A servo's output gear and shaft turns 90° each way, carrying 1.37 N·m and a 69 N side force at z 15.6, with z measured up from its underside; 30,000 a year. A 13-tooth pinion (module 0.4, 20°, shift +0.4), 10.8 mm away, drives it at 40:13 between z 0.7 and 6.4. It runs on a 5 × 11 × 3 mm bearing from z -0.6 to 2.4 and a 6 × 10 × 2.5 mm one from z 9.2, which must lift off by hand, with a 6 × 1 mm O-ring above. The horn has a 25-tooth spline, 5.9 mm across, from z 13.5 to 17.7, and an M3 screw. From below, a sensor's springy D shaft, 3 mm in diameter and 2.03 mm over the flat, reaches z 5.0 and must enter one way only; a 2 × 6 mm coiled spring pin at 6.1 mm radius stands up to z 8.9 and takes 225 N.

Teeth, spline, an off-centre slot and a pin hole in one small steel piece suit metal injection moulding. The material is 16MnCr5, case-hardened. Only the M3 thread is cut, and the two bearing seats are ground after hardening.

The lower bearing is pressed 2.4 mm deep into the gear's underside, so gear and bearing share height. A shallow relief clears its inner ring. The upper seat is 5.99 mm, and the spline above it is smaller, so that bearing slips on and off.

The slot is 2.0 mm wide, a little under the D shaft, whose prongs grip it without play. It lies 0.485 mm off centre, so the shaft enters one way only.

At the spline's root, 5.4 mm round a 3 mm hole, torsion reaches about 49 MPa. The weak spot is the 0.44 mm wall between the pin's hole and the tooth roots; a coiled pin gives as it goes in and spares it. A core hole thins the thick hub.

CAD program (FreeCAD, mm):

```python
"""Output gear."""

import math
import FreeCAD as App
import Part
from FreeCAD import Vector

DRAFT = 0.6  # degrees
LEAD_IN = 0.3
ROOT_R = 0.3  # corners of the sensor's slot
PRESSURE_ANGLE, BACKLASH = 20, 0.02
WHEEL_4 = (0.4, 40, 0.1, 16.8)
PRESS, LIGHT_PRESS = 0.02, 0.01
EDGE = 0.1
OUTPUT_L = 17.7
SKIRT_D, SKIRT_H, WHEEL_4_TOP = 14.8, 0.8, 5.9
HUB_D, HUB_TOP, HUB_R = 7.1, 9.2, 0.5
SPLINE_TEETH, SPLINE_D, SPLINE_ROOT_D = 25, 5.9, 5.4
SPLINE_LAND, SPLINE_L, SPLINE_CHAMFER, SPLINE_RUNOUT = 0.12, 4.2, 0.5, 0.6
HORN_THREAD, HORN_THREAD_L, HORN_DRILL, HORN_DRILL_L, HORN_SINK_D = 3, 6, 2.5, 8, 3.7  # M3 horn screw
UPPER_BEARING, LOWER_BEARING = (6, 10, 2.5), (5, 11, 3)  # bore, outside, width: MR106 and 685 (ISO 618/5), both open (with shields they are 3 and 5 wide)
SEAT_D = UPPER_BEARING[0] - 0.01  # the upper bearing slips on by hand, and lifts off for a gear change
POCKET_D, POCKET_H = LOWER_BEARING[1] - LIGHT_PRESS, 2.4  # the lower bearing is pressed in by its outer ring
RELIEF_D, RELIEF_H = 9, 0.3  # clears the lower bearing's inner ring
POT_SHAFT_D = 3
POT_OVER_FLAT = 2.03
SLOT_L, SLOT_W, SLOT_TOP = 3.6, 2, 5.3
HUB_CORE_D, HUB_CORE_TOP = 1.6, 8  # cores out the thick hub
SLOT_Y = (POT_SHAFT_D - POT_OVER_FLAT) / 2  # off centre, so that the D enters one way only
STOP_PIN_D, STOP_PIN_L, STOP_PIN_R, STOP_PIN_PROUD = 2, 6, 6.1, 3
UP, DOWN = Vector(0, 0, 1), Vector(0, 0, -1)


def side_profile(*points):
    """A closed outline in the middle plane, as (x or radius, z)."""
    corners = [Vector(x, 0, z) for x, z in points]
    return Part.Face(Part.makePolygon(corners + corners[:1]))


def polar(radius, angle, z):
    return Vector(radius * math.cos(angle), radius * math.sin(angle), z)


def root_diameter(gear):
    module, count, shift, _ = gear
    return module * (count - 2.5 + 2 * shift)


def teeth(gear, z, tip_d, thinned=BACKLASH):
    """Involute teeth, the first on +x."""
    module, count, shift, _ = gear
    alpha = math.radians(PRESSURE_ANGLE)
    base_r, root_r, tip_r = module * count / 2 * math.cos(alpha), root_diameter(gear) / 2, tip_d / 2
    at_base = (math.pi / 2 + 2 * shift * math.tan(alpha) - thinned / module) / count + math.tan(alpha) - alpha

    def half_tooth(radius):
        roll = math.acos(min(base_r / radius, 1))
        return at_base - math.tan(roll) + roll

    radii = (root_r, (root_r + tip_r) / 2, tip_r)
    pitch = 2 * math.pi / count
    edges = []
    for middle in (k * pitch for k in range(count)):
        rising = [polar(r, middle - half_tooth(r), z) for r in radii]
        falling = [polar(r, middle + half_tooth(r), z) for r in reversed(radii)]
        next_root = polar(root_r, middle + pitch - half_tooth(root_r), z)
        edges += [
            Part.Arc(*rising).toShape(),
            Part.Arc(rising[-1], polar(tip_r, middle, z), falling[0]).toShape(),
            Part.Arc(*falling).toShape(),
            Part.Arc(falling[-1], polar(root_r, middle + pitch / 2, z), next_root).toShape(),
        ]
    return Part.Face(Part.Wire(edges))


def gaps(gear, z, height):
    """The spaces between the teeth, out past their tips."""
    ring = Part.makeCylinder(gear[3] / 2 + 1, height, Vector(0, 0, z))
    return ring.cut(teeth(gear, z, gear[3] + 0.02).extrude(Vector(0, 0, height)))


def serration(z):
    """The spline's section: V teeth with a land at tip and root."""
    pitch, tip, root = 2 * math.pi / SPLINE_TEETH, SPLINE_LAND / SPLINE_D, SPLINE_LAND / SPLINE_ROOT_D
    tooth = ((SPLINE_ROOT_D, root - pitch / 2), (SPLINE_D, -tip), (SPLINE_D, tip), (SPLINE_ROOT_D, pitch / 2 - root))
    corners = [polar(d / 2, k * pitch + angle, z) for k in range(SPLINE_TEETH) for d, angle in tooth]
    return Part.Face(Part.makePolygon(corners + corners[:1]))


r, seat_r, spline_r, pocket_r = WHEEL_4[3] / 2, SEAT_D / 2, SPLINE_D / 2, POCKET_D / 2
spline_z, slot_z = OUTPUT_L - SPLINE_L, POCKET_H + RELIEF_H
hub_foot_r = HUB_D / 2 + (HUB_TOP - WHEEL_4_TOP) * math.tan(math.radians(DRAFT))

gear = side_profile(
    (0, slot_z), (RELIEF_D / 2, slot_z), (RELIEF_D / 2, POCKET_H), (pocket_r, POCKET_H), (pocket_r, LEAD_IN), (pocket_r + LEAD_IN, 0),
    (SKIRT_D / 2, 0), (SKIRT_D / 2, SKIRT_H), (r, SKIRT_H), (r, WHEEL_4_TOP - 2 * EDGE), (r - 2 * EDGE, WHEEL_4_TOP), (hub_foot_r, WHEEL_4_TOP), (HUB_D / 2, HUB_TOP),
    (seat_r, HUB_TOP), (seat_r, spline_z - LEAD_IN), (spline_r, spline_z), (spline_r, OUTPUT_L - SPLINE_CHAMFER), (spline_r - SPLINE_CHAMFER, OUTPUT_L), (0, OUTPUT_L),
).revolve(Vector(0, 0, 0), UP, 360)
# the seam goes between two teeth, so that it splits none of them
gear = gear.rotated(Vector(0, 0, 0), UP, 180 / WHEEL_4[1])

circles = [e for e in gear.Edges if isinstance(e.Curve, Part.Circle) and abs(e.CenterOfMass.z - WHEEL_4_TOP) < 1e-5]
gear = gear.makeFillet(HUB_R, [min(circles, key=lambda e: e.Curve.Radius)])
gear = gear.cut(gaps(WHEEL_4, SKIRT_H, WHEEL_4_TOP - SKIRT_H))

# the spline's grooves run out at their foot
foot = Vector(0, 0, spline_z)
grooves = Part.makeCylinder(SPLINE_D, SPLINE_L, foot).cut(serration(spline_z).extrude(Vector(0, 0, SPLINE_L)))
grooves = grooves.cut(Part.makeCone(spline_r + PRESS, SPLINE_ROOT_D / 2 - PRESS, SPLINE_RUNOUT, foot))
gear = gear.cut(grooves)

top = Vector(0, 0, OUTPUT_L)
gear = gear.cut(Part.makeCylinder(HORN_THREAD / 2, HORN_THREAD_L, top, DOWN))
gear = gear.cut(Part.makeCone(HORN_SINK_D / 2, HORN_THREAD / 2, (HORN_SINK_D - HORN_THREAD) / 2, top, DOWN))
gear = gear.cut(Part.makeCylinder(HORN_DRILL / 2, HORN_DRILL_L, top, DOWN))

# slot for the sensor's shaft, with a lead-in; hole for the coiled stop pin
slot = Part.makeBox(SLOT_L, SLOT_W, SLOT_TOP - slot_z, Vector(-SLOT_L / 2, SLOT_Y - SLOT_W / 2, slot_z))
slot = slot.makeFillet(ROOT_R, [e for e in slot.Edges if e.BoundBox.ZLength > 1])
gear = gear.cut(slot).removeSplitter()
rim = [e for e in gear.Edges if abs(e.CenterOfMass.z - slot_z) < 1e-5 and e.Length < SLOT_L]
gear = gear.makeChamfer(LEAD_IN, rim)

core_h = HUB_CORE_TOP - SLOT_TOP
core_top_r = HUB_CORE_D / 2 - core_h * math.tan(math.radians(DRAFT))
gear = gear.cut(Part.makeCone(HUB_CORE_D / 2, core_top_r, core_h, Vector(0, SLOT_Y, SLOT_TOP)))
gear = gear.cut(Part.makeCylinder(STOP_PIN_D / 2, STOP_PIN_L - STOP_PIN_PROUD, Vector(STOP_PIN_R, 0, WHEEL_4_TOP), DOWN))

result = gear.removeSplitter()
Part.show(result)
```
